The gripper of a robot ends in a plain flat plate of 6061-T6 aluminium, 10 mm thick, which cannot centre itself on the robot's tool flange. Design the piece between them.

- Tool flange: 100 mm across, with a 50 H7 locating bore, six M8 threads evenly spaced on an 80 mm circle, and one 8 mm pin hole on the same circle, midway between two threads.
- The same six screws, of grade 12.9, come up through the gripper's plate and clamp all three together. An 8 mm pin is pressed into the plate and through this piece; its head, relieved toward the axis, enters the flange.
- Hose clips on the plate begin 61 mm from the axis; keep inside 60.
- Peak twisting torque 613 N m, either way.
- Weight here counts against the payload.
- It is taken off whenever a customer fits another tool.

One for each of 800 robots a year.

Its one precise job is centring, and a round part with a round spigot is turned in one clamping. I take 6061 bar for its low weight: a disc 112 mm across and 10 mm thick, inside the 60 mm radius allowed.

The spigot is 5 mm high and 0.04 mm under 50, so it enters the flange easily by hand and still centres the adapter there. Its edge has a 0.5 mm lead-in.

Six clearance holes pass the M8 screws. Friction carries the torque: 6 × 24 kN × 0.15 × 0.04 m = 860 N m, against 613. The pin therefore only sets the angle on the flange, and its 8 mm hole is reamed. To hold the 24 kN, each screw needs a hardened washer, 16 mm across, under its head: a bare head would press the plate with 350 N/mm², and the plate yields at about 275. The washer brings this down to 175.

The spigot centres the piece on the flange, but not the plate on the piece. About one pin alone the plate could swing by the 0.5 mm of play round the screws, which would put it up to 0.26 mm off centre and 0.37° askew. So a second 8 mm hole is reamed opposite the first on the 80 mm circle, for a diamond pin 16 mm long, relieved toward the first pin. With its head to f7 in an H7 hole it has at most 0.043 mm of play, which lets the plate's centre stray by 0.01 mm, plus any error in the holes' places.

I ask the plate's designer for the matching 8 mm hole, 6.5 mm deep, with the pin pressed to its floor. The pin then ends 0.5 mm below this piece's upper face, as the flange has no hole for it.

No threads are cut in the aluminium. The screws pull into the flange's own threads, so repeated tool changes do not wear this part out.

The part in build123d (millimetres):

```python
"""Adapter."""

import math
from collections import namedtuple
from functools import cache
from build123d import *

Holes = namedtuple("Holes", "face level points kind size depth through sunk", defaults=(False, 0))


def polar(radius, angle):
    return radius * math.cos(math.radians(angle)), radius * math.sin(math.radians(angle))


def ring(radius, angles, start=0, at=(0, 0)):
    """Points on a circle: a count of even steps, or the angles themselves."""
    angles = [360 * k / angles for k in range(angles)] if isinstance(angles, int) else angles
    return [(at[0] + u, at[1] + v) for u, v in (polar(radius, start + a) for a in angles)]


def oblong(u0, u1, v0, v1, radius=0):
    return [(u0, v0, radius), (u1, v0, radius), (u1, v1, radius), (u0, v1, radius)]


HAND = 175
SLIP = 0.04
LEAD_IN = 0.5
PITCH = {3: 0.5, 4: 0.7, 5: 0.8, 6: 1, 8: 1.25, 10: 1.5, 12: 1.75, 14: 2}
CLEARANCE = {3: 3.4, 4: 4.5, 5: 5.5, 6: 6.6, 8: 9, 10: 11, 12: 13.5, 14: 15.5, 20: 22}
HEAD = {3: 5.5, 4: 7, 5: 8.5, 6: 10, 8: 13, 10: 16, 12: 18, 14: 21}  # ISO 4762
GREASE_WAY = 8.5
PLUG_SINK = (13, 18)
J6_FACE = -161
FLANGE_BORE = 25
FLANGE_THICK = HAND + J6_FACE
FLANGE_TAPS = Holes("-z", 0, ring(40, 6), "tap", 8, FLANGE_THICK, True)
FLANGE_DOWEL = Holes("-z", 0, ring(40, [90]), "ream", 8, FLANGE_THICK, True)
ADAPTER_R = 56
ADAPTER_THICK = 10
TOP_THICK = 10
FRAME_TOP = -ADAPTER_THICK - TOP_THICK
TOOL_BOLTS = Holes("-z", FRAME_TOP, FLANGE_TAPS.points, "clear", 8, -FRAME_TOP, True)
# The first hole passes the flange's pin; the second takes a short diamond pin, which keeps the gripper's plate from swinging about the first
ADAPTER_DOWELS = Holes("-z", -ADAPTER_THICK, FLANGE_DOWEL.points + ring(40, [270]), "ream", 8, ADAPTER_THICK, True)


def plane(axis, level=0):
    """Sketch plane square to an axis: u, v are y, z across x; x, z across y; x, y across z."""
    return {"x": Plane.YZ.offset(level), "y": Plane.XZ.offset(-level), "z": Plane.XY.offset(level)}[axis[-1]]


def way(face):
    return Vector(*[float(a == face[-1]) for a in "xyz"]) * (-1 if face[0] == "-" else 1)


def seat(face, level=0, at=(0, 0), turn=0):
    """A place on a face: z looks out of it, x lies at the angle turn from u toward v."""
    on = plane(face, level)
    return Plane(on.from_local_coords(at), plane(face).from_local_coords(polar(1, turn)), way(face)).location


def outline(points):
    """A face from corners (u, v) or (u, v, radius)."""
    stops = []
    for before, corner, after in zip(points[-1:] + points[:-1], points, points[1:] + points[:1]):
        here, radius = Vector(corner[:2]), corner[2] if len(corner) > 2 else 0
        a, b = (Vector(before[:2]) - here).normalized(), (Vector(after[:2]) - here).normalized()
        half = math.radians(a.get_angle(b)) / 2
        reach = radius / math.tan(half)
        stops.append([here + a * reach, here + (a + b).normalized() * (radius / math.sin(half) - radius), here + b * reach] if radius else [here])
    edges = []
    for stop, following in zip(stops, stops[1:] + stops[:1]):
        if len(stop) > 1:
            edges.append(Edge.make_three_point_arc(*stop))
        if (stop[-1] - following[0]).length > 1e-6:
            edges.append(Edge.make_line(stop[-1], following[0]))
    return Face(Wire(edges))


def turned(axis, profile, at=(0, 0), mode=Mode.ADD):
    """Revolves a profile of (radius, level) or (radius, level, corner radius)."""
    on = Plane(seat("+" + axis, 0, at, 200))
    return revolve(Plane(on.origin, on.x_dir, -on.y_dir) * outline(profile), Axis(on.origin, on.z_dir), mode=mode)


def disc(axis, radius, start, end, at=(0, 0), mode=Mode.ADD, inside=0):
    return turned(axis, oblong(inside, radius, start, end), at, mode)


def spigot(axis, radius, root, tip, at=(0, 0), play=SLIP):
    """A pilot for a seat of that radius, with its clearance and lead-in."""
    radius, lead = radius - play / 2, math.copysign(LEAD_IN, tip - root)
    turned(axis, [(0, root), (radius, root), (radius, tip - lead), (radius - LEAD_IN, tip), (0, tip)], at)


def hole_size(row):
    return CLEARANCE[row.size] if row.kind == "clear" else row.size


def pilot(row):
    """Diameter and full depth of the drill that opens a hole."""
    if row.kind == "tap":
        return round(row.size - PITCH[row.size] + 0.01, 1), row.depth + 2 * PITCH[row.size]
    return row.size - 0.2 if row.kind == "ream" else hole_size(row), row.depth


def drill(*rows):
    for row in rows:
        radius, (core, deep) = hole_size(row) / 2, pilot(row)
        mouth = [(HEAD[row.size] / 2 + 0.5, 0), (HEAD[row.size] / 2 + 0.5, -row.sunk), (radius, -row.sunk)] if row.sunk else [(radius, 0)]
        step = [(core / 2, -row.depth), (core / 2, -deep)] if deep > row.depth else []
        point_angle = 118 if row.size in (GREASE_WAY, PLUG_SINK[0]) else 140
        tip = [(0, -row.depth)] if row.through or row.kind == "ream" else [*step, (0, -deep - core / 2 / math.tan(math.radians(point_angle / 2)))]
        tool = Solid.revolve(Plane.XZ * outline([(0, 0), *mouth, (radius, -row.depth), *tip]), 360, Axis.Z)
        with Locations(*[seat(row.face, row.level, p) for p in row.points]):
            add(tool, mode=Mode.SUBTRACT)


def tapped(row, depth, through=False):
    """The threads that lie behind a row of clearance holes."""
    return Holes(row.face, row.level + (row.depth if row.face[0] == "-" else -row.depth), row.points, "tap", row.size, depth, through)


@cache
def make_adapter():
    with BuildPart() as adapter:
        disc("z", ADAPTER_R, -ADAPTER_THICK, 0)
        spigot("z", FLANGE_BORE, 0, 5)
        drill(tapped(TOOL_BOLTS._replace(depth=TOP_THICK), ADAPTER_THICK, True)._replace(kind="clear"), ADAPTER_DOWELS)
    return adapter.part


result = make_adapter()
```
